At the nose of a small helicopter, a level tray carrying about 1 kg of equipment meets an upright cross plate. Two small pieces join them at a right angle, so 200 are needed a year.
- Tray: 3 mm thick, underside at z = 0, with a 3.4 mm hole on the z axis.
- Cross plate: 4 mm thick, rear face at x = 8, with a 3.4 mm hole at z = −8, in line with the tray's hole.
- A tube's surface lies 7 mm to one side of the tray's hole.
- Load: 3 g on the equipment, shared by two, is 15 N.
- Must come apart with hand tools; outdoors, in spray mist.

Two plates at a right angle need two flat faces and two threads, so a plain milled block does the job. A bent bracket would need nuts in a place that is hard to reach beside the tube.

I use 6061-T6, which holds an M3 thread well enough for 15 N and does not rust. The block is 12 mm long, 10 mm wide and 12 mm high. Its top bears on the tray and its front face on the cross plate. At 10 mm wide it leaves 2 mm to the tube.

Both M3 threads go right through, which avoids blind tapping. They cross inside the block, so screw length matters: an 8 mm screw through the tray reaches 5 mm down, and the other thread starts at 6.5 mm. A 10 mm screw through the cross plate stops 2 mm short of the vertical axis. The cross thread follows in a jig.

The part in FreeCAD (millimetres):

```python
"""Yoke block."""

import FreeCAD as App
import Part
from FreeCAD import Vector

SIDES = (-1, 1)  # right, left: copy 1 of a pair is the right one
NOSE_D = 20
YOKE_X = 624
YOKE_BLOCK, YOKE_SCREW = (12, 10, 12), (83, 2)


def bore(shape, start, way, d, depth):
    return shape.cut(Part.makeCylinder(d / 2, depth, Vector(*start), Vector(*way)))


def slab(x, y, z):
    """A box between two values on each axis."""
    corner = Vector(min(x), min(y), min(z))
    return Part.makeBox(abs(x[1] - x[0]), abs(y[1] - y[0]), abs(z[1] - z[0]), corner)


YOKE_BLOCKS = [(YOKE_X - YOKE_BLOCK[0] / 2 - 2, s * YOKE_SCREW[0]) for s in SIDES]

long, wide, high = YOKE_BLOCK
face = YOKE_X - YOKE_BLOCKS[0][0]
block = slab((face - long, face), (-wide / 2, wide / 2), (-high, 0))
block = bore(block, (face, 0, YOKE_SCREW[1] - NOSE_D / 2), (-1, 0, 0), 3, long)
block = bore(block, (0, 0, 0), (0, 0, -1), 3, high)

result = block.removeSplitter()
Part.show(result)
```
